Design the cover that closes a micro servo's gear room and hangs it in its frame. Origin: middle of the seam, Z up, mm.

- Frame: opening 16.5 x 8.5, top face at Z 0, 1.4 screws at X ±9.7.
- Case below: 16.2 x 8.2, with 0.8 pegs, 0.9 high, at (-7.1, 3.1) and (6.8, 0).
- Output at X -3.9: wheel 6.8 across to Z 0.65, wheel 6.6 to 5.3, shoulder 3.8 to 5.9, journal 3.2 to 7.1. Horn above 7.2.
- Its lug, radius 3.0 and 40° wide, reaches Z 5.9, points to -X at neutral and must stop at ±100°.
- Pin at X 0.1: 0.6 across, top at 6.5; wheel 6.5 to Z 2.0, pinion 2.4 to 5.45.
- 0.8 screws: down at (-7.1, -3.1), head seat at 5.95; up at (7.1, ±3.1), tips at 2.2.

Stall is 19.6 mN m, with 4.3 N sideways at Z 10.1, from any direction. We need 500,000 a year.

The cover is a bearing, an end stop and a mount in one, so I mould it in PA6: tough in thin ears and a fair partner for a greased journal.

Walls and ears are 0.55 mm. A pull across the case tips it over the ears' edges, 3.9 mm from the screws: 4.3 x 10.1 / 3.9 / 2 = 5.6 N per ear, about 23 MPa at the case wall. The roof follows the gears: a tower over the output and pin, and a deck at 4.0 mm elsewhere, which saves material.

The journal bore is 3.24 mm and runs up through a collar for length. The pin gets a blind 0.62 mm bore under a raised pad. One peg enters a round hole and the other a slot, so pitch errors can't jam them.

Two ribs under the roof stop the lug. They start at 5.5 mm, 0.2 above the wheel, and give it 0.95 x 0.4 mm of contact, 20 MPa at stall. The upper screw's head sits in a corner notch; the lower screws tap 0.62 mm pilots.

CAD program (build123d, mm):

```python
"""Top cover."""

import math
from build123d import *

LENGTH, WIDTH, CORNER_R = 16.2, 8.2, 0.6
EDGE_R = 0.2
WALL, INNER_R, DRAFT = 0.55, 0.25, 0.5
LAP_LEAD_IN = 0.1
SUNK = 1.25
CORING_D = 0.7
CLEAR = 0.1
RUN_PLAY = 0.02
JOURNAL_PLAY = 0.04
STACK_PLAY = 0.15
LEAD_IN = 0.2
SMALL_LEAD_IN = 0.08
OUTPUT_X = -3.9
CENTRES = 4.0
PIN_X = OUTPUT_X + CENTRES
SWING, OVERRUN = 90, 10  # the controller's range each way, and on to the stop; pulses of 1 to 2 ms use half of the range
DECK_H, DECK_BEVEL = 4.0, 0.9
TOWER_H, TOWER_R, PIN_TOWER_R, WAIST_R = 6.6, 4.3, 2.5, 0.6
PAD_L, PAD_W, PAD_H, PAD_OFFSET = 2.7, 2.3, 0.6, 0.65
COLLAR_D, COLLAR_H, CROWN_TAPER = 5.6, 0.4, 5
MARK_X, MARK_D, MARK_DEPTH, PIP_D = 5.0, 1.9, 0.2, 0.8
EAR_SPAN, EAR_W, EAR_T, EAR_SHOULDER, EAR_CORNER_R = 23.1, 7.8, 0.55, 9.8, 1.2
EAR_PITCH, EAR_HOLE = 19.4, 1.8
NOTCH_R, NOTCH_DEPTH = 0.9, 0.65
CEILING = TOWER_H - WALL
PIN_BOSS_D, NOTCH_WALL, STOP_ANGLE, STOP_CORING_R = 1.6, 0.35, 35, 3.0
SCREW_INSET = 1.0
SCREW_X, SCREW_Y = LENGTH / 2 - SCREW_INSET, WIDTH / 2 - SCREW_INSET
UPPER_SCREW = (-SCREW_X, -SCREW_Y)
LOWER_SCREWS = [(SCREW_X, -SCREW_Y), (SCREW_X, SCREW_Y)]  # the second keeps the seams shut at the back
CASE_SCREWS = [UPPER_SCREW, *LOWER_SCREWS]
FREE_CORNER = (-SCREW_X, SCREW_Y)
CASE_CLEAR, CASE_PILOT, PILOT_DEPTH, COLUMN_R = 0.95, 0.62, 2.8, 0.9
PEG_D = 0.8
PEG_X = 6.8
PEG_SLOT_L = 1.3
PEG_WALL = 0.45
ROUND_PEG, SLOT_PEG = FREE_CORNER, (PEG_X, 0)
FIRST_FACE, SECOND_FACE, THIRD_FACE, OUTPUT_FACE, WHEEL_GAP = 0.5, 0.8, 1.1, 3.1, 0.2
FIRST_GAP, SECOND_GAP, THIRD_GAP = 0.3, 0.3, 0.25  # under each compound wheel: its gate's vestige passes with all end play taken up
PIN_D, PIN_L, PIN_DEPTH = 0.6, 9, 2.5
FIRST_Z = FIRST_GAP - SUNK
SECOND_Z = FIRST_Z + FIRST_FACE + SECOND_GAP
THIRD_Z = SECOND_Z + SECOND_FACE + THIRD_GAP
OUTPUT_Z = THIRD_Z + THIRD_FACE + WHEEL_GAP
THIRD_TOP = OUTPUT_Z + OUTPUT_FACE + STACK_PLAY
STOP_Z = OUTPUT_Z + OUTPUT_FACE + WHEEL_GAP
JOURNAL_D, SHOULDER_D, STOP_GAP = 3.2, 3.8, 0.15
LUG_ANGLE = 40
ON_BASE = (Align.CENTER, Align.CENTER, Align.MIN)
FROM_TOP = (Align.CENTER, Align.CENTER, Align.MAX)


def level(z):
    return Plane.XY.offset(z)


def polar(radius, degrees):
    return radius * math.cos(math.radians(degrees)), radius * math.sin(math.radians(degrees))


def plan(inset=0.0):
    """The outline of the case, set in all round."""
    with BuildSketch(mode=Mode.PRIVATE) as outline:
        RectangleRounded(LENGTH - 2 * inset, WIDTH - 2 * inset, max(CORNER_R - inset, INNER_R))
    return outline.sketch


def corner(screw, radius):
    """A round about a case screw or peg, run out through both walls of its corner."""
    with BuildSketch(mode=Mode.PRIVATE) as column:
        with Locations(tuple(at + math.copysign(radius, at) for at in screw)):
            RectangleRounded(4 * radius, 4 * radius, radius)
    return column.sketch


def towers(inset=0.0):
    """The outline of the gear tower, square at the lead end, and of the small tower over the pin."""
    with BuildSketch(mode=Mode.PRIVATE) as outline:
        with Locations((OUTPUT_X, 0)):
            Circle(TOWER_R - inset)
            Rectangle(LENGTH, 2 * WIDTH, align=(Align.MAX, Align.CENTER))
        with Locations((PIN_X, 0)):
            Circle(PIN_TOWER_R - inset)
        fillet(outline.vertices().filter_by_position(Axis.X, OUTPUT_X + 1, PIN_X), WAIST_R + inset)
    return outline.sketch


def bevel(inset=0.0):
    """What the bevel takes off the end of the deck, in side view."""
    with BuildSketch(Plane.XZ, mode=Mode.PRIVATE) as wedge:
        with Locations((LENGTH / 2, DECK_H)):
            Rectangle(DECK_BEVEL * math.sqrt(2) + 2 * inset, 4 * DECK_BEVEL, rotation=45)
    return wedge.sketch


def sector(inner, outer, start, end):
    with BuildSketch(mode=Mode.PRIVATE) as ring:
        with BuildLine():
            ThreePointArc(polar(outer, start), polar(outer, (start + end) / 2), polar(outer, end))
            Line(polar(outer, end), polar(inner, end))
            ThreePointArc(polar(inner, end), polar(inner, (start + end) / 2), polar(inner, start))
            Line(polar(inner, start), polar(outer, start))
        make_face()
    return ring.sketch


def bore_up(diameter, depth, lead_in):
    """A hole that runs up from the present place, with a chamfered mouth."""
    Cylinder(diameter / 2, depth, align=ON_BASE, mode=Mode.SUBTRACT)
    Cone(diameter / 2 + lead_in, diameter / 2, lead_in, align=ON_BASE, mode=Mode.SUBTRACT)


def top_cover_skin():
    """The outside of the top cover, solid. Z = 0 is the upper seam."""
    with BuildPart() as deck:
        extrude(plan(), DECK_H, taper=DRAFT)
        extrude(bevel(), WIDTH, both=True, mode=Mode.SUBTRACT)
        fillet(deck.edges().filter_by(lambda e: e.bounding_box().min.Z > DECK_H / 2), EDGE_R)

    with BuildPart() as skin:
        extrude(plan(), TOWER_H, taper=DRAFT)
        extrude(towers(), TOWER_H, taper=DRAFT, mode=Mode.INTERSECT)
        fillet(skin.edges().group_by(Axis.Z)[-1], EDGE_R)
        add(deck.part)

        # Collar round the output shaft, pad over the pin, a notch in each corner of the tower, round mark in the deck
        with BuildSketch(level(TOWER_H)):
            with Locations((OUTPUT_X, 0)):
                Circle(COLLAR_D / 2)
        extrude(amount=COLLAR_H, taper=CROWN_TAPER)
        fillet(skin.edges().group_by(Axis.Z)[-1], EDGE_R)
        with BuildSketch(level(TOWER_H)):
            with Locations((PIN_X + PAD_OFFSET, 0)):
                SlotOverall(PAD_L, PAD_W)
        extrude(amount=PAD_H, taper=CROWN_TAPER)
        fillet(skin.edges().group_by(Axis.Z)[-1], EDGE_R)
        for place in (UPPER_SCREW, FREE_CORNER):
            extrude(level(TOWER_H - NOTCH_DEPTH) * corner(place, NOTCH_R), TOWER_H, mode=Mode.SUBTRACT)
        with BuildSketch(level(DECK_H)):
            with Locations((MARK_X, 0)):
                Circle(MARK_D / 2)
                Circle(PIP_D / 2, mode=Mode.SUBTRACT)
        extrude(amount=-MARK_DEPTH, mode=Mode.SUBTRACT)

        # Ears
        with BuildSketch() as ears:
            with BuildLine():
                for side in (1, -1):
                    ThreePointArc((side * EAR_SHOULDER, -EAR_W / 2), (side * EAR_SPAN / 2, 0), (side * EAR_SHOULDER, EAR_W / 2))
                    Line((-EAR_SHOULDER, side * EAR_W / 2), (EAR_SHOULDER, side * EAR_W / 2))
            make_face()
            fillet(ears.vertices(), EAR_CORNER_R)
        extrude(amount=EAR_T)
        on_ears = skin.edges().filter_by_position(Axis.Z, EAR_T - 0.01, EAR_T + 0.01)
        fillet(on_ears.filter_by(lambda e: SCREW_X < abs(e.center().X) < LENGTH / 2 and abs(e.center().Y) < EAR_W / 2 - CLEAR), INNER_R)
    return skin.part


with BuildPart() as low_room:
    extrude(plan(WALL), DECK_H - WALL, taper=DRAFT)
    extrude(bevel(WALL), WIDTH, both=True, mode=Mode.SUBTRACT)
    fillet(low_room.edges().filter_by(lambda e: e.bounding_box().min.Z > DECK_H / 2), EDGE_R)

with BuildPart() as room:
    extrude(plan(WALL), CEILING, taper=DRAFT)
    extrude(towers(WALL), CEILING, taper=DRAFT, mode=Mode.INTERSECT)
    fillet(room.edges().group_by(Axis.Z)[-1], EDGE_R)
    add(low_room.part)

    # Columns for screws and pegs, pads behind the notches, boss for the pin and backing of the mark
    for place in (*CASE_SCREWS, ROUND_PEG):
        extrude(corner(place, COLUMN_R), CEILING, taper=-DRAFT, mode=Mode.SUBTRACT)
    with BuildSketch():
        with Locations((LENGTH / 2, 0)):
            SlotOverall(LENGTH - 2 * PEG_X + PEG_SLOT_L + 2 * PEG_WALL, PEG_D + 2 * PEG_WALL)
    extrude(amount=DECK_H, taper=-DRAFT, mode=Mode.SUBTRACT)
    for place in (UPPER_SCREW, FREE_CORNER):
        extrude(level(STOP_Z) * corner(place, NOTCH_R + NOTCH_WALL), TOWER_H, mode=Mode.SUBTRACT)
    with Locations((PIN_X, 0, THIRD_TOP + STACK_PLAY)):
        Cylinder(PIN_BOSS_D / 2, TOWER_H, align=ON_BASE, mode=Mode.SUBTRACT)
    with Locations((MARK_X, 0, DECK_H - WALL)):
        Cone(MARK_D / 2 + MARK_DEPTH, MARK_D / 2 + WALL, MARK_DEPTH, align=FROM_TOP, mode=Mode.SUBTRACT)

    # The two cored stops that the lug of the output gear meets
    face = 180 - SWING - OVERRUN - LUG_ANGLE / 2
    with BuildSketch(level(STOP_Z)):
        with Locations((OUTPUT_X, 0)):
            for start in (face - STOP_ANGLE, -face):
                add(sector(SHOULDER_D / 2 + STOP_GAP, TOWER_R, start, start + STOP_ANGLE))
            with Locations([polar(STOP_CORING_R, side * (face - STOP_ANGLE / 2)) for side in (1, -1)]):
                Circle(CORING_D / 2, mode=Mode.SUBTRACT)
    extrude(amount=TOWER_H, mode=Mode.SUBTRACT)

with BuildPart() as cover:
    add(top_cover_skin())
    add(room.part, mode=Mode.SUBTRACT)
    with Locations((OUTPUT_X, 0, CEILING)):
        bore_up(JOURNAL_D + JOURNAL_PLAY, TOWER_H, SMALL_LEAD_IN)
    with Locations((PIN_X, 0, THIRD_TOP + STACK_PLAY)):
        bore_up(PIN_D + RUN_PLAY, PIN_L - PIN_DEPTH - THIRD_TOP, LEAD_IN)
    with Locations(ROUND_PEG):
        bore_up(PEG_D + RUN_PLAY, CEILING - NOTCH_DEPTH, LAP_LEAD_IN)
    with BuildSketch():
        with Locations(SLOT_PEG):
            SlotOverall(PEG_SLOT_L, PEG_D + RUN_PLAY)
    extrude(amount=PILOT_DEPTH, mode=Mode.SUBTRACT)
    chamfer(cover.edges(Select.LAST).group_by(Axis.Z)[0], LAP_LEAD_IN)
    with Locations(UPPER_SCREW):
        Cylinder(CASE_CLEAR / 2, TOWER_H, align=ON_BASE, mode=Mode.SUBTRACT)
    with Locations(LOWER_SCREWS):
        bore_up(CASE_PILOT, PILOT_DEPTH, LEAD_IN)
    with GridLocations(EAR_PITCH, 0, 2, 1):
        Cylinder(EAR_HOLE / 2, EAR_T, align=ON_BASE, mode=Mode.SUBTRACT)

result = cover.part
```
